- Root of a prosthetic index finger: it turns at the knuckle, is pulled by a rod, carries the finger's shell and measures grip force.
- Datum: knuckle axis, y along it, -x toward the fingertip, z toward the back of the hand.
- Knuckle: a 4 mm shaft turns with this piece, between bush flanges at y = -2.6 and 5.4.
- Rod: 4 mm thick, y = -0.6 to 3.4. Its 6.4 mm eye turns on a 3 mm pin at x = -4.1, z = -4.1, and the rod leads off toward +x.
- Finger shell: pushed on from the tip. Its stem is 13.6 x 13 mm outside and starts at x = -19; an M1.6 screw enters from the palm at x = -38.3.
- Two foil gauges of 5 x 3.8 mm must read bending in two directions.
- Loads: 570 N from the rod, 35 N at the tip, 87 mm out.
- Greased knuckle, indoors.
- Yearly need: 100.

I mill it in 7075-T6, strong enough for a slender measuring section and light at the end of a moving finger.

At the knuckle the piece is a fork, from y = -2.5 to 5.3, with 0.1 mm of play at each side. A 4.2 mm slot takes the rod and leaves two cheeks of 1.8 mm. The pin is held on both sides, at 570 / (2 × 1.8 × 3) = 53 MPa. The rod's eye passes the shaft with 5.8 - 3.2 - 2 = 0.6 mm to spare. A set screw from the back, away from the slot, ties the shaft to the hub.

Between x = -9.5 and -18 the 6 mm depth shrinks to a 4.6 mm waist, 5 mm wide. Its modulus is 17.6 mm³, so 35 N at the tip gives about 150 MPa at its root and 0.2% strain under the gauges: a clear signal, at under a third of yield. Beyond it a plain 5 x 6 mm tang reaches to x = -41.5 inside the shell, past the screw.

The model, in CadQuery:

```python
"""Index core. Hub, measuring waist and tang. The index root is also the rocker of its linkage."""

import math
import cadquery as cq

ROOT_AT = (-103, -30, 0.5)
FLEXED = 8
BAND_X = -37
CORE_WIDTH, CORE_HUB, CORE_DEPTH = 5, 12, 6
WAIST = (-18, -9.5)
WAIST_DEPTH = 4.6
TANG_PAST = 4.5
TANG_SCREW = 1.3
TANG_SEAT = -5
SIDE_PLAY = 0.1
PIVOT_D = 4
BUSH_RIM = 0.5
MOUNT_WIDTH = 13
WHEEL_Z = -7
CRANK_X = 30
INDEX_WHEEL_Y = 12.4
CRANK_R, ROCKER_R, ROCKER_OPEN, CRANK_PAST = 6.5, 5.8, 36, 36
PIN_D = 3
ROD_THICK = 4
ROD_EYE = 6.4
CLEVIS_Y = (-CORE_WIDTH / 2, INDEX_WHEEL_Y - MOUNT_WIDTH / 2 - BUSH_RIM - SIDE_PLAY)  # rocker and crank both straddle the rod
ROD_Y = (sum(CLEVIS_Y) - ROD_THICK) / 2
ROD_SLOT = (ROD_Y - SIDE_PLAY, ROD_Y + ROD_THICK + SIDE_PLAY)
ROCKER_END = WAIST[1]
ROCKER_SLOT = (-8.6, -0.7)
PROW_CORNER = 1.6


def sin(degrees):
    return math.sin(math.radians(degrees))


def cos(degrees):
    return math.cos(math.radians(degrees))


def toward(a, b):
    """The spin about y that points from a to b."""
    return math.degrees(math.atan2(a[1] - b[1], b[0] - a[0]))


def pin_xz(radius, angle, centre=(0, 0)):
    return centre[0] - radius * cos(angle), centre[1] - radius * sin(angle)


CRANK_XZ = (CRANK_X, WHEEL_Z - ROOT_AT[2])
ROD_LENGTH = math.dist(CRANK_XZ, pin_xz(ROCKER_R, ROCKER_OPEN)) - CRANK_R
CRANK_ANGLE = 180 - toward(CRANK_XZ, pin_xz(ROCKER_R, ROCKER_OPEN)) % 360 + CRANK_PAST
CRANK_PIN = pin_xz(CRANK_R, CRANK_ANGLE, CRANK_XZ)
ROCKER_ANGLE = 180 - toward((0, 0), CRANK_PIN) - math.degrees(math.acos(
    (math.hypot(*CRANK_PIN) ** 2 + ROCKER_R ** 2 - ROD_LENGTH ** 2) / (2 * math.hypot(*CRANK_PIN) * ROCKER_R)))


def hull(plane, *circles):
    """The outline round circles (x, y, radius) that are listed anticlockwise, the first a true circle; a radius of 0 is a corner."""
    touch = []
    for (x0, y0, r0), (x1, y1, r1) in zip(circles, circles[1:] + circles[:1]):
        way = math.degrees(math.atan2(y1 - y0, x1 - x0) - math.acos((r0 - r1) / math.hypot(x1 - x0, y1 - y0)))
        touch.append((way, (x0 + r0 * cos(way), y0 + r0 * sin(way)), (x1 + r1 * cos(way), y1 + r1 * sin(way))))
    outline = plane.moveTo(*touch[-1][2])
    for (x, y, r), (before, _, _), (after, end, onward) in zip(circles, touch[-1:] + touch[:-1], touch):
        if r:
            middle = before + (after - before) % 360 / 2
            outline = outline.threePointArc((x + r * cos(middle), y + r * sin(middle)), end)
        outline = outline.lineTo(*onward)
    return outline.close()


rocker_xz = pin_xz(ROCKER_R, ROCKER_ANGLE - FLEXED)
end = BAND_X - TANG_PAST

core = (
    cq.Workplane("XZ")
    .polyline([(0, CORE_DEPTH / 2), (end + 0.6, CORE_DEPTH / 2), (end, CORE_DEPTH / 2 - 0.6), (end, 0.6 - CORE_DEPTH / 2),
               (end + 0.6, -CORE_DEPTH / 2), (0, -CORE_DEPTH / 2)])
    .close()
    .extrude(CORE_WIDTH / 2, both=True)
    .union(cq.Workplane("XZ").circle(CORE_HUB / 2).extrude(CORE_WIDTH / 2, both=True))
)
waist = (
    cq.Workplane("XZ")
    .pushPoints([(sum(WAIST) / 2, side * (WAIST_DEPTH / 2 + 1.5)) for side in (-1, 1)])
    .slot2D(WAIST[1] - WAIST[0], 3)
    .extrude(CORE_WIDTH, both=True)
)
core = core.cut(waist)

rocker = hull(
    cq.Workplane("XZ", origin=(0, CLEVIS_Y[0], 0)),
    (0, 0, CORE_HUB / 2), (ROCKER_END, CORE_DEPTH / 2, 0), (ROCKER_END, -CORE_DEPTH / 2, 0), (*rocker_xz, ROD_EYE / 2),
).extrude(CLEVIS_Y[0] - CLEVIS_Y[1])
rod_slot = (
    cq.Workplane("XY", origin=(ROCKER_SLOT[0] + CORE_HUB, sum(ROD_SLOT) / 2, ROCKER_SLOT[1]))
    .rect(2 * CORE_HUB, ROD_SLOT[1] - ROD_SLOT[0])
    .extrude(-CORE_HUB)
    .edges("|Z")
    .fillet(PROW_CORNER)
)
core = core.union(rocker).cut(rod_slot)

pin = cq.Workplane("XZ").center(*rocker_xz).circle(PIN_D / 2).extrude(10, both=True)
pivot = cq.Workplane("XZ").circle(PIVOT_D / 2).extrude(10, both=True)
set_screw = cq.Workplane("XY", origin=(0, 0, 1)).circle(2 / 2).extrude(6)
tang_screw = cq.Workplane("XY", origin=(BAND_X - TANG_SCREW, 0, TANG_SEAT)).circle(1.6 / 2).extrude(9)

result = core.cut(pin).cut(pivot).cut(set_screw).cut(tang_screw)
```
